A robot's track drive needs its chain kept clean and off the neighbouring leads, by a part fixed to a flat plate with M4 threads 34.75 mm ahead of the axle, at 24 mm above and 12 mm below it. The plate is 12 mm thick and carries the same part on its other face, turned over, with its screws 12 mm above and 24 mm below the axle. The 06B chain runs 13.5 mm from that plate, round a sprocket of 109.3 mm pitch diameter on the axle and a pinion of 60.9 mm, 121.4 mm further forward and adjustable by 1 mm back and 3.5 mm forward; its links are 8.2 mm high, its connecting link reaches 10.05 mm toward the plate, and the pinion's 28 mm hub ends level with the plate's face, which is open there. From 88.75 mm ahead of the axle the opening's upper and lower edges, 57 mm above the axle and 49 mm below it, stand 4 mm proud of that face. A wall and a wheel close the far side at 23 mm, the chain must be oiled from behind without dismantling, and twenty are needed a year.

The outline follows the chain and the floor has a local pocket, which sintered PA12 gives without a tool. At twenty a year a mould would not pay.

It is a tray with 1.5 mm walls, 18 mm high, which ends 5 mm from the wall and wheel that close it. The sides keep 8 mm from the chain's pitch line, and the front wall keeps 10 mm, as its arc is set 2 mm forward. At 8 mm the links would take 4.1 mm and the forward adjustment 3.5 mm, so 0.4 mm would remain in front of the pinion at the worst setting. That is too little: a chain worn by the 2.9% that this setting takes up (3.5 mm in 121.4 mm, as it rides higher on both sprockets) rides 0.9 mm higher on the pinion, so it would rub on the front wall, and the screws' play of 0.25 mm and a sintering error of 0.3% over 127 mm can take 0.6 mm more. With the 2 mm, almost 0.9 mm remains after all of these. The tray clears the raised lower edge of the plate's opening by 1.3 mm. The floor lies 12 mm from the chain's middle and clears the connecting link by almost 2 mm.

The pinion's hub would touch a flat floor, so a round cup sinks 3 mm into the plate's opening. It is 37 mm wide inside, which leaves 1 mm with the motor fully forward. Both screws sit under the sprocket, clear of the chain. A 6 mm hole in the rear wall lets an oiler's spout in.

The model, in CadQuery:

```python
"""Chain guard."""

import math
import cadquery as cq

CLEAR = {2: 2.4, 2.5: 2.9, 3: 3.4, 4: 4.5, 5: 5.5, 6: 6.6}
BELT_PITCH, BELT_TEETH, WHEEL_TEETH = 25, 63, 20
AXLE_X = (BELT_TEETH - WHEEL_TEETH) * BELT_PITCH / 4
CHAIN_PITCH = 9.525
CHAIN_LINKS = 54
PINION_TEETH = 20
SPROCKET_TEETH = 36
_free = CHAIN_LINKS - (PINION_TEETH + SPROCKET_TEETH) / 2
CHAIN_CENTRES = CHAIN_PITCH / 4 * (_free + math.sqrt(_free**2 - 8 * ((SPROCKET_TEETH - PINION_TEETH) / math.tau) ** 2))
MOTOR_SLIDE = (-1, 3.5)
PINION_HUB_D = 28
GUARD_GAP = 8
GUARD_AHEAD = 2  # the front arc is set so far forward, for a worn chain with the motor fully forward
GUARD_T = 1.5
GUARD_H = 18
GUARD_BOLT = (24, -12)
OIL_HOLE = (6, 9)
GUARD_CUP = 3
SPINE_POSTS = (-234, -91, 50, 141, 220)


def sprocket_r(teeth):
    return CHAIN_PITCH / 2 / math.sin(math.pi / teeth)


GUARD_SLANT = math.asin((sprocket_r(SPROCKET_TEETH) - sprocket_r(PINION_TEETH)) / (CHAIN_CENTRES + GUARD_AHEAD))
GUARD_BOLTS = [(SPINE_POSTS[0], y) for y in GUARD_BOLT]  # staggered, so that the two guards' screws pass each other


def round_chain(gap, z=0):
    """The outline that keeps this gap to the chain's pitch line, and more in front of the pinion."""
    big, small = sprocket_r(SPROCKET_TEETH) + gap, sprocket_r(PINION_TEETH) + gap
    front = CHAIN_CENTRES + GUARD_AHEAD
    sin, cos = math.sin(GUARD_SLANT), math.cos(GUARD_SLANT)
    return (
        cq.Workplane("XY", origin=(0, 0, z))
        .moveTo(big * sin, big * cos)
        .threePointArc((-big, 0), (big * sin, -big * cos))
        .lineTo(front + small * sin, -small * cos)
        .threePointArc((front + small, 0), (front + small * sin, small * cos))
        .close()
    )


def make_chain_guard():
    """A tray on the plate, whose face is at z = 0; wheel and wall close its open side to within 5 mm. The chain is oiled from behind."""
    cup = PINION_HUB_D / 2 + MOTOR_SLIDE[1] + 1
    rear = sprocket_r(SPROCKET_TEETH) + GUARD_GAP + GUARD_T
    floor = cq.Workplane("XY", origin=(0, 0, GUARD_T))
    return (
        round_chain(GUARD_GAP + GUARD_T)
        .extrude(GUARD_H)
        .cut(round_chain(GUARD_GAP, GUARD_T).extrude(GUARD_H))
        .union(cq.Workplane("XY").center(CHAIN_CENTRES, 0).circle(cup + GUARD_T).extrude(-GUARD_CUP))
        .copyWorkplane(floor)
        .pushPoints([(CHAIN_CENTRES, 0)])
        .hole(2 * cup, GUARD_CUP)
        .copyWorkplane(floor)
        .pushPoints([(x + AXLE_X, y) for x, y in GUARD_BOLTS])
        .hole(CLEAR[4])
        .copyWorkplane(cq.Workplane("ZY", origin=(-rear, 0, 0)))
        .pushPoints([(OIL_HOLE[1], 0)])
        .hole(OIL_HOLE[0], 2 * GUARD_T)
    )


result = make_chain_guard()
```
